- Left half of a robot's shin shell. It covers the ankle servo and the metal knee bracket; body weight runs through those two, not through the shell. It must stand knocks at the knee.
- Datum: the knee axis on the shin's middle plane; x back, y up, z outward on this side. The ankle axis is at y = -60.
- Ankle servo: tail upward, ending at y = -30; 20 wide, face at z = 14.5. M2 threads at (±7.5, -49.5) and (6, -34). Its 20 mm disc turns outside the case and carries the foot's bracket, which swings over this shell's outside through 130°: its cheek starts at z = 19.5 and, with its cover, reaches 15 mm past the ankle axis.
- Knee bracket: 21 wide, outer cheek at z = 21.0, with a 6 mm eye on the axis. Its base is at y = -20, on four posts in a 12.5 mm square; the servo's lead passes through it in a bush between them. Four M2 pan heads sit on its cheek, on a 14 mm circle, and are driven from outside, while a jig's pin through the shell and the eye centres the bracket.
- The thigh swings inside the bracket by 132°.
- The other half has this outline. Its 2.2 mm screw arrives at (-17.5, -28), from a seat that ends at z = 11.
- Yearly need: 24,000.

The shell has two widths to cover: the servo, 14.5 mm from the middle, and the bracket, 21. It runs at 16.5 mm over the ankle and swells to 25 between y = -44 and -26, in one smooth curve.

Above the bracket's base the cheek stands free, because the thigh swings behind it. I therefore take PC-ABS rather than ABS, and let a 5.8 mm spigot on the cheek stand in the bracket's eye. A knock then goes into metal. Four 4.3 mm holes let the bracket's screw heads through, so they clamp metal only.

Three screws fix the half to the servo. The one near the tail lies under the swell and sits in a deep well. A boss at z = 11 takes the screw from the other half. An end wall just under the bracket's base stiffens the open top and is notched round the posts. With its 2 mm wall and drafted faces, the half leaves a plain two-plate injection mould.

CAD program (build123d, mm):

```python
"""Shin left."""

import math
from functools import cache
from build123d import *

WALL, DRAFT, CORE_DRAFT = 2, 1, 0.6
RIB, PLAY, SEAT = 1.2, 0.1, 0.1
M2_HOLE = 2.4
M2_HEAD_HOLE = 4.3
FLOOR = 1.6  # under a screw head in a well
SKIRT = 1  # a well's rim that centres the boss of the other half
LIP = 1.6
TAPPING = {2.2: dict(head=4.6, clear=2.4, pilot=1.7, boss=4.6), 2.9: dict(head=6, clear=3.2, pilot=2.3, boss=5.8)}
SERVO_R = 10
SERVO_HALF = 14.5
HORN_D = 20
HORN_PCD = 14
HORN_FACE = 19.5
SOCKET_AT = 4
SOCKET_Z = -6.5
SOCKET_W = 8
SOCKET_H = 4.6
FACE_HOLES = ((26, 6), (26, -6))
NOSE_HOLES = ((10.5, 7.5), (10.5, -7.5))
TAIL_PITCH = 12.5  # a square of four M2 holes in the tail
HORN_HOLES, SLANTED_HOLES = ([(HORN_PCD / 2 * math.cos(math.radians(a)), HORN_PCD / 2 * math.sin(math.radians(a))) for a in range(first, 360, 90)] for first in (0, 45))
HOUSING = SERVO_HALF + WALL
HORN_PASS = HORN_D + 0.5
SHEET, FORK_W, REACH = 1.52, 21, 18.5
FORK_EYE = 6
STANDOFF_ROOM = 5
FORK_OUT, FORK_BASE = HORN_FACE + SHEET, REACH + SHEET
CHEEK_IN, CHEEK_OUT, DISH_DEEP = FORK_OUT + PLAY, 25, 0.4
SHIN = 60
LEAD_NOTCH = 3
SHIN_PLAN = [(0, 0, 19), (-30, -9.5, -10), (-26, -23.8, 4.5), (-16.5, -27, 12), (-23, -47.5, -9.5), (-5.5, -SHIN - 5.5, 8), (5.5, -SHIN - 5.5, 8), (33.5, -25, -20)]
SHIN_FLARE, SHIN_SCREW, SHIN_JOINT = (-44, -26), (-17.5, -28), 11
KNEE_DISH = [(0, 0, 13.5), (-11, -20, 3.5)]  # the sunk panel that runs down the cheek


def outline(circles, inset=0, z=0):
    """The band drawn anticlockwise round a row of circles, moved in by inset."""
    rims = [(Vector(x, y, z), r - inset) for x, y, r in circles]
    normals = []
    for (a, ra), (b, rb) in zip(rims, rims[1:] + rims[:1]):
        normals.append(math.atan2(b.Y - a.Y, b.X - a.X) - math.acos((ra - rb) / (b - a).length))
    edges = []
    for k, (centre, r) in enumerate(rims):
        start, end = normals[k - 1], normals[k]
        sweep = (end - start) % math.tau if circles[k][2] > 0 else -((start - end) % math.tau)
        arc = [centre + Vector(math.cos(t), math.sin(t)) * r for t in (start, start + sweep / 2, end)]
        onward, r_onward = rims[(k + 1) % len(rims)]
        edges += [Edge.make_three_point_arc(*arc), Edge.make_line(arc[2], onward + Vector(math.cos(end), math.sin(end)) * r_onward)]
    return Wire(edges)


def slab(circles, z0, z1, inset=0, draft=DRAFT, edge=0):
    """A drafted block, widest at z0, with its edge at z1 rounded."""
    lean = abs(z1 - z0) * math.tan(math.radians(draft))
    if draft:
        block = Solid.make_loft([outline(circles, inset, z0), outline(circles, inset + lean, z1)], ruled=True)
    else:
        block = Solid.extrude(Face(outline(circles, inset, z0)), (0, 0, z1 - z0))
    return block.fillet(edge, block.edges().filter_by_position(Axis.Z, z1 - 0.01, z1 + 0.01)) if edge else block


def post(at, root, tip, d, draft=CORE_DRAFT):
    """A round post or core pin, d across at its tip."""
    foot = Plane((at[0], at[1], root), x_dir=(0.8, 0.6, 0), z_dir=(0, 0, tip - root))
    if not draft:
        return Solid.make_cylinder(d / 2, abs(tip - root), foot)
    return Solid.make_cone(d / 2 + abs(tip - root) * math.tan(math.radians(draft)), d / 2, abs(tip - root), foot)


def rib(a, b, root, tip, t=RIB, draft=CORE_DRAFT):
    """A drafted wall from a to b, t thick at its tip."""
    along = (Vector(*b) - Vector(*a)).normalized()
    across, ends = Vector(-along.Y, along.X), []
    for z, more in ((root, abs(tip - root) * math.tan(math.radians(draft))), (tip, 0)):
        p, q, half = Vector(*a, z) - along * more, Vector(*b, z) + along * more, across * (t / 2 + more)
        ends.append([p - half, q - half, q + half, p + half])
    sides = [[ends[0][k - 1], ends[0][k], ends[1][k], ends[1][k - 1]] for k in range(4)]
    return Solid(Shell([Face(Wire.make_polygon(corners)) for corners in ends + sides])).fix()


def well(at, mouth, joint, d=2.2, skirt=SKIRT, floor=FLOOR, wall=RIB, play=PLAY):
    """A screw well from its mouth down to the joint: the tube, and what is cored out of it."""
    size, way = TAPPING[d], math.copysign(1, joint - mouth)
    cores = [post(at, mouth - way, joint - way * floor, size["head"]), post(at, joint - way * (floor + 1), joint + way * 0.5, size["clear"], 0)]
    if skirt:
        cores.append(post(at, joint + way * (skirt + 1), joint, size["boss"] + 2 * play))
    return post(at, mouth, joint + way * skirt, size["head"] + 2 * wall), cores


def boss(at, root, joint, deep, d=2.2):
    """A screw boss from its root to the joint, and its pilot hole."""
    way, taper = math.copysign(1, root - joint), deep * math.tan(math.radians(CORE_DRAFT))
    return post(at, root, joint, TAPPING[d]["boss"]), [post(at, joint - way, joint + way * deep, TAPPING[d]["pilot"] - 1.4 * taper)]


def tubes(features):
    return [tube for tube, _ in features]


def cores(features):
    return [core for _, several in features for core in several]


def within(solids, body):
    return [piece for solid in solids for piece in (solid & body).solids()]


def creases(solid):
    """The sharp edges above a half shell's rim."""
    faces = {}
    for face in solid.faces():
        for edge in face.edges():
            faces.setdefault(edge, []).append(face)
    return [e for e, (f, g) in faces.items() if (e @ 0.5).Z > 1 and f.normal_at(e @ 0.5).dot(g.normal_at(e @ 0.5)) < 0.9]


def flared(plan, flare, inset, edge=3):
    """Half a link that widens from the servo's housing to the cheek of a fork; flare: where the step starts and ends along y."""
    narrow, wide = flare
    way, rise = math.copysign(1, wide - narrow), CHEEK_OUT - HOUSING
    r = 0.9 * ((wide - narrow) ** 2 + rise**2) / (4 * rise)
    side = [(narrow - way * 90, HOUSING - 5, 5), (narrow, HOUSING + r, -r), (wide, CHEEK_OUT - r, r), (wide + way * 90, CHEEK_OUT - 5, 5), (wide + way * 90, -30, 5), (narrow - way * 90, -30, 5)]
    body = (slab(plan, 0, CHEEK_OUT + 2, inset) & Plane.YZ * slab(side[:: -int(way)], -60, 60, inset, draft=0)).solid()
    return body.fillet(edge - inset, creases(body))


def cradle(servo, tip=9):
    """Four ribs that locate a servo by its sides."""
    side = SERVO_R + SEAT
    return [servo * rib((x, s * side), (x, s * (side + 6)), CHEEK_OUT, tip) for x in (10, 25) for s in (1, -1)]


def lead_notch(servo, side, plug):
    """The opening in the rim at a servo's side socket. Only the other half has it; here plug is False and nothing is cut."""
    high = SOCKET_H / 2 - SOCKET_Z + 3 * PLAY if plug else LEAD_NOTCH
    return servo * rib((SOCKET_AT, side * (SERVO_R + 0.2)), (SOCKET_AT, side * (SERVO_R + 8)), -LIP - 1, high, SOCKET_W + 4 * PLAY, 2)


def servo_holes(servo):
    """For the two of the servo's screws that lie beside its disc; the cover of the foot's bracket hides them."""
    return [servo * post(at, SERVO_HALF - 1, HOUSING + 1, M2_HOLE, 0) for at in NOSE_HOLES]


def horn_pass(at=(0, 0)):
    return post(at, SERVO_HALF - 1, HOUSING + 1, HORN_PASS, 0)


def cheek_holes(dish=0, middle=CHEEK_IN - 0.5):
    """A cheek's middle hole and its dish. Four holes pass the heads of the screws, which bear on the fork itself."""
    holes = [post(at, CHEEK_OUT + 2, CHEEK_IN - 0.5, M2_HEAD_HOLE) for at in HORN_HOLES] + [post((0, 0), CHEEK_OUT + 2, middle, 4 - 2 * PLAY)]
    return holes + [post((0, 0), CHEEK_OUT + 2, CHEEK_OUT - DISH_DEEP, dish, 30)] * bool(dish)


def fork_gap(base, way):
    """Where a fork lies between the cheeks of a link: its base is at y = base, its cheeks point the way of y given."""
    return rib((0, base + way * 0.05), (0, base + way * 60), -1, CHEEK_IN, 100)


def end_wall(base, way):
    return rib((-50, base - way * 0.8), (50, base - way * 0.8), CHEEK_OUT, -1, 1.7).cut(Solid.make_box(200, 200, 10, Plane((-100, -150, CHEEK_OUT - 1))))


def end_wall_gap(base):
    """The notch in an end wall for the standoffs, and for the bush between them."""
    half = (TAIL_PITCH + STANDOFF_ROOM) / 2
    return rib((0, base - WALL), (0, base + WALL), -1, half, 2 * half)


def fork_pilot(at):
    """A cheek's spigot in the eye of its fork."""
    return post(at, CHEEK_OUT - 1, HORN_FACE + 0.3, FORK_EYE - 2 * PLAY)


ANKLE_SERVO = Pos(0, -SHIN) * Rot(0, 0, 90)


def spot(place, x, y):
    p = (place * Pos(x, y)).position
    return p.X, p.Y


@cache
def shin_body(inset):
    return flared(SHIN_PLAN, SHIN_FLARE, inset)


def shin_openings(plug):
    return [fork_gap(-FORK_BASE, 1), end_wall_gap(-FORK_BASE), *[lead_notch(ANKLE_SERVO, -1, plug)] * plug]


SHIN_TAIL_SCREW = spot(ANKLE_SERVO, *FACE_HOLES[1])
screw = boss(SHIN_SCREW, CHEEK_OUT, SHIN_JOINT, 12)
plug = False

(x, y), screws = SHIN_TAIL_SCREW, [screw, well(SHIN_TAIL_SCREW, CHEEK_OUT, SERVO_HALF, skirt=0, floor=WALL)]
with BuildPart() as half:
    add(shin_body(0))
    add(shin_body(WALL), mode=Mode.SUBTRACT)
    add(within([end_wall(-FORK_BASE, 1), *cradle(ANKLE_SERVO), post((0, 0), CHEEK_OUT, CHEEK_IN - 1, FORK_W), rib((x, y - 0.6), (x + 10, y - 0.6), CHEEK_OUT, SERVO_HALF + 0.5, 3)], shin_body(WALL / 2)))
    add([t.cut(Solid.make_box(100, 200, 40, Plane((-50, -100, 0))) - shin_body(WALL / 2)) for t in tubes(screws)])
    add(shin_openings(plug), mode=Mode.SUBTRACT)
    add(fork_pilot((0, 0)))
    add([horn_pass((0, -SHIN)), *servo_holes(ANKLE_SERVO), *cheek_holes(middle=HORN_FACE), slab(KNEE_DISH, CHEEK_OUT + 1, CHEEK_OUT - DISH_DEEP, -0.8, 30), *cores(screws)], mode=Mode.SUBTRACT)

result = half.part
```
